Four cables enter the round base of a robot and then wind into a moving coil. This part anchors them, so that the coil's motion never pulls on the connector. Radii are from the base axis, heights from the base's underside.

- Cables: three of 9 mm and one of 6.5 mm, running along the circumference.
- The base's floor is at height 6. A wall rises from it at radius 155 to a ledge at height 14, which runs out to radius 168.5 and can be drilled. The recess there is 26 mm wide.
- The moving coil reaches out to radius 131.5.
- A steel stop pin sweeps overhead at radii 139 to 147, with its tip at height 26. A bearing ring lies above the ledge at height 30.
- The cables must be gripped without cutting their jackets. Oil mist is possible.
- 300 a year.

Four cables side by side would take 33.5 mm, and only 23.5 mm lies between coil and wall. So they lie in two stacks, each in a 9 mm slot that is open to the floor. The slots are 17.2 and 14.7 mm high above the floor, for stacks of 18 and 15.5 mm. Each stack is therefore squeezed by 0.8 mm, and the round slot roofs don't cut the jackets. But sharp slot edges at the two end faces could still cut the squeezed jackets where the cables leave, so these edges have a radius of 0.5 mm.

The top is at height 25.3, which leaves 0.7 mm under the stop pin. That leaves a roof of only 2.1 mm over the taller slot, and walls of 2.2 to 2.3 mm beside the slots. Both M4 screws have to stand on the ledge, to one side of the cables, so the saddle works as a cantilever. I use 7075 for these thin sections. The screw heads end at height 29.3, below the bearing ring.

The whole profile is milled from the side in one pass round, 20 mm wide. A corner-rounding cutter follows the slots' edges on the upper end face, and on the other one once the piece is turned over. The piece is then stood up for its two holes.

The part in CadQuery (millimetres):

```python
"""Cable saddle. Each slot presses its two cables on the base's floor. X runs outward, Y up."""

import cadquery as cq

CLEARANCE = {3: 3.4, 4: 4.5, 5: 5.5, 6: 6.6, 8: 9}
ROOM_FLOOR = 6
SADDLE = (132.3, 168, 25.3, 20)
SADDLE_SEAT = 14
SADDLE_SCREWS = [(161.5, -5), (161.5, 5)]
SADDLE_SLOTS, SADDLE_SQUEEZE = (150.3, 139), 0.8  # two cables lie in each, one on the other
SADDLE_EDGE = 0.5  # radius of the slots' edges at both end faces, where the cables leave
MOTOR_CABLE = 9
BUS_CABLE = 6.5
COIL_CABLES = (MOTOR_CABLE, MOTOR_CABLE, MOTOR_CABLE, BUS_CABLE)


inner, outer, top, width = SADDLE
saddle = (
    cq.Workplane("XY")
    .polyline([
        (inner, ROOM_FLOOR + 1),
        (SADDLE_SLOTS[0], ROOM_FLOOR + 1),
        (SADDLE_SLOTS[0], SADDLE_SEAT),
        (outer, SADDLE_SEAT),
        (outer, top),
        (inner, top),
    ])
    .close()
    .extrude(width / 2, both=True)
    .edges("|Z and >X and >Y").fillet(1)
    .edges("|Z and <X and >Y").fillet(3)
)

for x, pair in zip(SADDLE_SLOTS, (COIL_CABLES[:2], COIL_CABLES[2:])):
    height = ROOM_FLOOR + sum(pair) - SADDLE_SQUEEZE - MOTOR_CABLE / 2
    slot = (
        cq.Workplane("XY")
        .center(x, height / 2)
        .slot2D(height + MOTOR_CABLE, MOTOR_CABLE, 90)
        .extrude(width / 2, both=True)
    )
    saddle = saddle.cut(slot)

saddle = (
    saddle.faces("<Z or >Z")
    .edges()
    .filter(lambda e: e.Center().y < top - 1
            and any(abs(e.Center().x - x) < MOTOR_CABLE / 2 + 0.1 for x in SADDLE_SLOTS))
    .fillet(SADDLE_EDGE)  # spares the squeezed jackets
)

screw_holes = (
    cq.Workplane("XZ", origin=(0, top, 0))
    .pushPoints(SADDLE_SCREWS)
    .circle(CLEARANCE[4] / 2)
    .extrude(top - SADDLE_SEAT)
)

result = saddle.cut(screw_holes)
```
